This link joins the shoulder and elbow of a handling robot, whose axes are parallel and 870 mm apart. Measured sideways from the forearm's middle plane, it seats on the shoulder reducer's output at 112 mm and on the elbow reducer's at 137 mm. The shoulder output is 204 mm across, with 18 M12 threads on a 176 mm circle and six M16 on 124 mm. The elbow output is 164 mm across, with 16 M10 on 142 mm and six M10 on 100 mm. In the middle of each output the input gear's end and its screw stand past the seat, 32 mm across and 14 mm high at the shoulder, 24 mm across and 8 mm high at the elbow. The reducers' cases, 228 and 190 mm across, end 12 mm short of the seats. The shoulder drive peaks at 7,300 N m. Two 28 mm stop pins stand 140 mm from the elbow axis, at 167° and 227° from the line that runs outward along the link, counted toward the side on which the forearm folds, and take 24 kN each. A cable harness runs up the outer face. The maker's precision mill takes 1 m at most. Build 1,500 a year for indoor use.

A long link that is bent and twisted wants a closed box, and a cored sand casting gives one in a single piece. Ductile iron takes shocks and keeps the reducer seats stiff.

At its slimmest plain section the box is about 97 × 209 mm with walls near 12 mm. Its section modulus is about 320,000 mm³, so even the full 7,300 N m would give only 23 MPa.

The ends are solid plates under the screw heads, 28 mm thick at the shoulder and 20 mm at the elbow. The stop pins sit in sockets 28 mm deep, in bosses of their own.

The casting is over 1.1 m long, too long for the mill. Both seats are therefore roughed in one set-up and jig-ground, so that their axes stay parallel. The outer face has a window for the core, with machined pads round it for a cover plate and the cable clamps.

The part in CadQuery (millimetres):

```python
"""Lower arm."""

import math
import cadquery as cq

ARM_LENGTH = 870
CENTRE = [(0, 0)]
DRAFT, STOCK, EDGE = 1.5, 3, 0.5  # degrees on castings, machining allowance, lead-in chamfer
RAW_GAP = 6  # between a raw cast face and what turns past it
DRILL_POINT = 140
PITCH = {3: 0.5, 4: 0.7, 5: 0.8, 6: 1, 8: 1.25, 10: 1.5, 12: 1.75, 16: 2, 20: 2.5}
CLEAR = {3: 3.4, 4: 4.5, 5: 5.5, 6: 6.6, 8: 9, 10: 11, 12: 13.5, 16: 17.5, 20: 22}
PORT, PORT_PITCH = 10, 1


def polar(r, angle, at=(0, 0)):
    return at[0] + r * math.cos(math.radians(angle)), at[1] + r * math.sin(math.radians(angle))


def ring(d, count, start=0, at=(0, 0)):
    """The points of a bolt circle."""
    return [polar(d / 2, start + 360 * k / count, at) for k in range(count)]


def thirds(d, angles, start=0):
    """Three like groups of points on a bolt circle."""
    return [polar(d / 2, start + 120 * k + a) for k in range(3) for a in angles]


def corners(u, v, at=(0, 0)):
    return [(at[0] + i * u, at[1] + j * v) for i, j in ((1, 1), (-1, 1), (-1, -1), (1, -1))]


def about(at, points):
    return [(at[0] + u, at[1] + v) for u, v in points]


SHOULDER_BODY, SHOULDER_CARRIER, SHOULDER_OUT = 228, 204, 104
ELBOW_BODY, ELBOW_CARRIER, ELBOW_OUT = 190, 164, 75
SHOULDER_BOLTS, SHOULDER_INNER_BOLTS = thirds(176, (-35, -21, -7, 7, 21, 35)), thirds(124, (-13, 13))
ELBOW_BOLTS, ELBOW_INNER_BOLTS = ring(142, 16, 11.25), thirds(100, (-12, 12), 60)
SHOULDER_FACE = 8
ARM_ROWS = [(-170, 54, 179), (0, 54, 180), (120, 54, 190), (200, 60, 205), (300, 88, 222), (420, 124, 230), (540, 135, 232),
            (650, 135, 231), (700, 127, 224), (745, 118, 214), (800, 115, 198), (880, 115, 187), (1020, 115, 185)]
ARM_REAR = [(150, -148), (300, -149), (450, -146), (600, -143), (750, -139)]
ARM_FRONT = [(745, 99), (665, 76), (550, 65), (420, 65), (300, 69), (210, 78), (135, 97)]
ARM_CORE = [(138, -136, 83, 64, 180), (200, -137, 68, 71, 192), (300, -137, 57, 101, 208), (420, -135, 53, 137, 218),
            (540, -132, 53, 147, 220), (650, -130, 61, 147, 219), (700, -129, 72, 139, 211), (745, -127, 86, 130, 198)]  # along, rear, front, near, far
SHOULDER_HUB, ELBOW_HUB, ARM_PARTING, ARM_EDGE = 139, 133, 157, 20
ARM_LUGS = [((60, 130), (44, 54), 12), ((120, 93), (66, 46), 6)]
SHOULDER_SEAT, SHOULDER_HEADS = SHOULDER_FACE + SHOULDER_OUT, 140
ELBOW_FACE = 62
ELBOW_SEAT, ELBOW_HEADS, ELBOW_AT = ELBOW_FACE + ELBOW_OUT, 157, (ARM_LENGTH, 0)
ARM_COVER_AT, ARM_COVER_D, ARM_COVER_LEVEL = (566, -30), 100, 146
ARM_COVER_SCREWS = ring(84, 4, 45)
ARM_PADS = [(377, -33 * k) for k in range(3)]
GUIDE_LEVEL, GUIDE_AT, GUIDE_PADS, TOP_CLIP, ARM_EARTH = 234, (440, -35), (330, 550), (735, -10), (660, -85)
GUIDE_SCREWS = corners(110, 35, GUIDE_AT)
STOP_RADIUS, STOPPER_ANGLES = 140, (167, 227)  # for the folded and the open elbow
STOPPERS = [polar(STOP_RADIUS, a, ELBOW_AT) for a in STOPPER_ANGLES]
STOPPER_SEAT = 113
STOPPER_ROOT = 141
STOPPER_D = 28


def spot(side, level, point=(0, 0)):
    """The plane at an (x, z) point of the -Y or +Y side: its normal points out, its x runs along x."""
    return cq.Plane((point[0], level, point[1]), (1, 0, 0), (0, 1 if side == "+Y" else -1, 0))


def spun(profile, at):
    """A solid of revolution from (diameter, z) corners."""
    return (
        cq.Workplane("XZ")
        .polyline([(d / 2, z) for d, z in profile])
        .close()
        .revolve(360, (0, 0, 0), (0, 1, 0))
        .val()
        .moved(cq.Location(at))
    )


def turned(profile, side, level, points):
    """The same solid of revolution at each point of a side."""
    return cq.Compound.makeCompound([spun(profile, spot(side, level, p)) for p in points])


def drill_tip(d):
    return d / 2 / math.tan(math.radians(DRILL_POINT / 2))


def drilled(side, level, points, d, depth):
    return turned([(0, 0), (d, 0), (d, -depth), (0, -depth - drill_tip(d))], side, level, points)


def tapped(side, level, points, d, depth, pitch=0):
    pitch = pitch or PITCH[d]
    pilot, deep = round((d - pitch) * 20) / 20, depth + math.ceil(2 * pitch)
    profile = [(0, 0), (d, 0), (d, -depth), (pilot, -depth), (pilot, -deep), (0, -deep - drill_tip(pilot))]
    return turned(profile, side, level, points)


def bored(side, level, points, d, depth, over=0):
    """A flat bore, below its level and up through its stock."""
    top = over + 0.2 * bool(over)
    return turned([(0, -depth), (d, -depth), (d, top), (0, top)], side, level, points)


def socket(side, level, points, d, depth):
    """A bore with a lead-in chamfer."""
    profile = [(0, -depth), (d, -depth), (d, -EDGE), (d + 2 * EDGE, 0), (0, 0)]
    return turned(profile, side, level, points)


def rounded(width, height, radius):
    return cq.Sketch().rect(width, height).vertices().fillet(radius)


def pad(side, root, top, at, size, radius):
    """A cast pad with round corners and draft, from its root to its top."""
    height = abs(top - root)
    lean = height * math.tan(math.radians(DRAFT))
    upper = rounded(size[0] - 2 * lean, size[1] - 2 * lean, max(radius - lean, 1))
    return (
        cq.Workplane(spot(side, root, at))
        .placeSketch(rounded(*size, radius), upper.moved(cq.Location((0, 0, height))))
        .loft(ruled=True)
    )


def cone(side, root, top, at, d, slope=DRAFT):
    """A round boss or pocket, d across at its root and drafted toward its top."""
    height = abs(top - root)
    end = d - 2 * height * math.tan(math.radians(slope))
    return spun([(0, 0), (d, 0), (end, height), (0, height)], spot(side, root, at))


def eased(rows, count):
    """Rows at even steps, on curves that pass through the given ones and never overshoot them."""
    steps = [math.hypot(b[0] - a[0], max(abs(v - u) for u, v in zip(a[1:], b[1:]))) for a, b in zip(rows, rows[1:])]
    rates = [[(v - u) / h for u, v in zip(a, b)] for a, b, h in zip(rows, rows[1:], steps)]
    slopes = [rates[0], *([2 * p * q / (p + q) if p * q > 0 else 0 for p, q in zip(a, b)] for a, b in zip(rates, rates[1:])), rates[-1]]
    out = []
    for i in range(count):
        s, k = i * sum(steps) / (count - 1), 0
        while k < len(steps) - 1 and s > steps[k]:
            s, k = s - steps[k], k + 1
        t, h = s / steps[k], steps[k]
        out.append([(1 + 2 * t) * (1 - t) ** 2 * a + t * (1 - t) ** 2 * h * p + t * t * (3 - 2 * t) * b + t * t * (t - 1) * h * q
                    for a, b, p, q in zip(rows[k], rows[k + 1], slopes[k], slopes[k + 1])])
    return out


def arm_side(y):
    """The arm's side outline at y: straight behind, scooped in front to clear the folded forearm."""
    less = abs(y - ARM_PARTING) * math.tan(math.radians(DRAFT)) - 2
    shoulder = [polar(SHOULDER_HUB - less, a) for a in (70, 180, 266)]
    elbow = [polar(ELBOW_HUB - less, a, ELBOW_AT) for a in (-87, 0, 106)]
    rear = [(x, z + less) for x, z in ARM_REAR]
    front = [(x, z - less) for x, z in ARM_FRONT]
    return (
        cq.Workplane("XZ", origin=(0, y, 0))
        .moveTo(*shoulder[0])
        .threePointArc(shoulder[1], shoulder[2])
        .spline([*rear, elbow[0]], tangents=[polar(1, -4), polar(1, 3)], includeCurrent=True)
        .threePointArc(elbow[1], elbow[2])
        .spline([*front, shoulder[0]], tangents=[polar(1, 196), polar(1, 160)], includeCurrent=True)
        .wire()
        .val()
    )


def arm_plan(z):
    """The arm's near and far outlines at z."""
    rows = eased(ARM_ROWS, 20)
    near = [(x, y) for x, y, _ in rows]
    far = [(x, y) for x, _, y in rows]
    return (
        cq.Workplane("XY", origin=(0, 0, z))
        .spline(near)
        .moveTo(*near[-1])
        .lineTo(*far[-1])
        .spline(far)
        .moveTo(*far[0])
        .lineTo(*near[0])
        .wire()
        .val()
    )


def arm_body():
    body = cq.Workplane(obj=cq.Solid.makeLoft([arm_plan(z) for z in (-200, 200)], True))
    body = body.intersect(cq.Solid.makeLoft([arm_side(y) for y in (30, ARM_PARTING, 250)], True))
    return body.faces().sort(lambda f: f.Area())[-2:].edges().fillet(ARM_EDGE)


def arm_rib():
    """A cast rib that is drafted both ways from the parting plane."""
    return (
        pad("-Y", ARM_PARTING, 146, (0, 0), (130, 18), 7)
        .union(pad("+Y", ARM_PARTING, 200, (0, 0), (130, 18), 7))
        .faces("<Y or >Y")
        .edges()
        .fillet(3)
        .rotate((0, 0, 0), (0, 1, 0), -7)
        .translate((645, 0, 72))
    )


def arm_skin():
    skin = arm_body()
    for k, lug in enumerate(ARM_LUGS):  # zero mark lugs
        skin = skin.union(pad("-Y", 80 + 2 * k, 56 + 2 * k, *lug))
    for p in ARM_PADS:
        skin = skin.union(pad("-Y", 122, 109, p, (16, 26), 5))
    skin = skin.union(arm_rib())
    skin = skin.union(pad("-Y", 128, STOPPER_SEAT + 1.5, (760, -82), (70, 68), 18))
    for p in STOPPERS:
        skin = skin.union(pad("-Y", ARM_PARTING - 10, STOPPER_SEAT - STOCK, p, (58, 56), 24))
    for x in GUIDE_PADS:
        skin = skin.union(pad("+Y", 205, GUIDE_LEVEL + STOCK, (x, GUIDE_AT[1]), (28, 100), 10))
    for p in (TOP_CLIP, ARM_EARTH):
        skin = skin.union(cone("+Y", 208, GUIDE_LEVEL + STOCK, p, 30))
    return (
        skin.cut(cone("-Y", SHOULDER_SEAT - 6, 36, (0, 0), SHOULDER_BODY + 2 * RAW_GAP, -DRAFT))
        .cut(cone("-Y", ELBOW_SEAT - 6, 96, ELBOW_AT, ELBOW_BODY + 2 * RAW_GAP, -DRAFT))
        .cut(cone("-Y", 230, SHOULDER_HEADS + STOCK, (0, 0), 250, 4))
        .cut(cone("-Y", 240, ELBOW_HEADS + STOCK, ELBOW_AT, 214, 5))
        .cut(cone("+Y", 125, ARM_COVER_LEVEL - STOCK, ARM_COVER_AT, ARM_COVER_D + 34, 38))
    )


def room_section(x, rear, front, near, far):
    """The core's outline across the arm at x."""
    face = cq.Face.makePlane(front - rear, far - near)
    plane = cq.Plane((x, (near + far) / 2, (rear + front) / 2), (0, 1, 0), (1, 0, 0))
    return face.fillet2D(14, face.Vertices()).moved(cq.Location(plane)).outerWire()


def arm_room():
    return (
        cq.Workplane(obj=cq.Solid.makeLoft([room_section(*row) for row in eased(ARM_CORE, 16)]))
        .cut(cone("+Y", 130, ARM_COVER_LEVEL + 15, ARM_COVER_AT, ARM_COVER_D + 50, 30))
        .cut(cone("+Y", 120, 168, STOPPERS[0], 56))
        .union(cone("-Y", ARM_PARTING + 8, 105, ARM_COVER_AT, 68))
        .union(pad("+Y", ARM_PARTING + 20, 265, GUIDE_AT, (150, 70), 30))
    )


guide_pads = (
    cq.Workplane("XZ", origin=(0, GUIDE_LEVEL, 0))
    .pushPoints([(x, GUIDE_AT[1]) for x in GUIDE_PADS])
    .placeSketch(rounded(36, 108, 10))
    .extrude(-(STOCK + 0.2))
)

arm_cuts = [
    # fixture and drain holes
    drilled("+Y", SHOULDER_HEADS + STOCK, ring(216, 4, 45), CLEAR[6], 38),
    drilled("+Y", ELBOW_HEADS + STOCK, ring(180, 4, 45, ELBOW_AT), CLEAR[6], 30),
    # shoulder seat and input gear room
    bored("-Y", SHOULDER_SEAT, CENTRE, SHOULDER_CARRIER, 0, 6),
    bored("-Y", SHOULDER_SEAT, CENTRE, 50, 18),
    # elbow seat and input gear room
    bored("-Y", ELBOW_SEAT, [ELBOW_AT], ELBOW_CARRIER, 0, 6),
    bored("-Y", ELBOW_SEAT, [ELBOW_AT], 40, 10),
    # cover seat
    bored("-Y", ARM_COVER_LEVEL, [ARM_COVER_AT], ARM_COVER_D + 2, 0, STOCK),
    # stopper seats and sockets
    bored("-Y", STOPPER_SEAT, STOPPERS, 92, 0, STOCK),
    socket("-Y", STOPPER_SEAT, STOPPERS, STOPPER_D, STOPPER_ROOT - STOPPER_SEAT),
    # shoulder screws
    drilled("-Y", SHOULDER_SEAT, SHOULDER_BOLTS, CLEAR[12], 32),
    drilled("-Y", SHOULDER_SEAT, SHOULDER_INNER_BOLTS, CLEAR[16], 32),
    # elbow screws
    drilled("-Y", ELBOW_SEAT, about(ELBOW_AT, ELBOW_BOLTS + ELBOW_INNER_BOLTS), CLEAR[10], 24),
    # cover screws
    tapped("-Y", ARM_COVER_LEVEL, about(ARM_COVER_AT, ARM_COVER_SCREWS), 4, 10),
    # stopper screws
    tapped("-Y", STOPPER_ROOT, STOPPERS, 6, 13),
    # shoulder and elbow screw seats
    bored("+Y", SHOULDER_HEADS, CENTRE, 200, 0, STOCK),
    bored("+Y", ELBOW_HEADS, [ELBOW_AT], 164, 0, STOCK),
    # guide, clamp and earth pads
    guide_pads,
    bored("+Y", GUIDE_LEVEL, [TOP_CLIP, ARM_EARTH], 36, 0, STOCK),
    # guide, clamp and earth screws
    tapped("+Y", GUIDE_LEVEL, GUIDE_SCREWS, 6, 11),
    tapped("+Y", GUIDE_LEVEL, [TOP_CLIP], 6, 14),
    tapped("+Y", GUIDE_LEVEL, [ARM_EARTH], 6, 12),
    # grease ports
    tapped("+Y", SHOULDER_HEADS, CENTRE, PORT, 13, PORT_PITCH),
    tapped("+Y", ELBOW_HEADS, [ELBOW_AT], PORT, 13, PORT_PITCH),
]

arm = arm_skin().cut(arm_room())
for tool in arm_cuts:
    arm = arm.cut(tool, clean=False)

result = arm
```
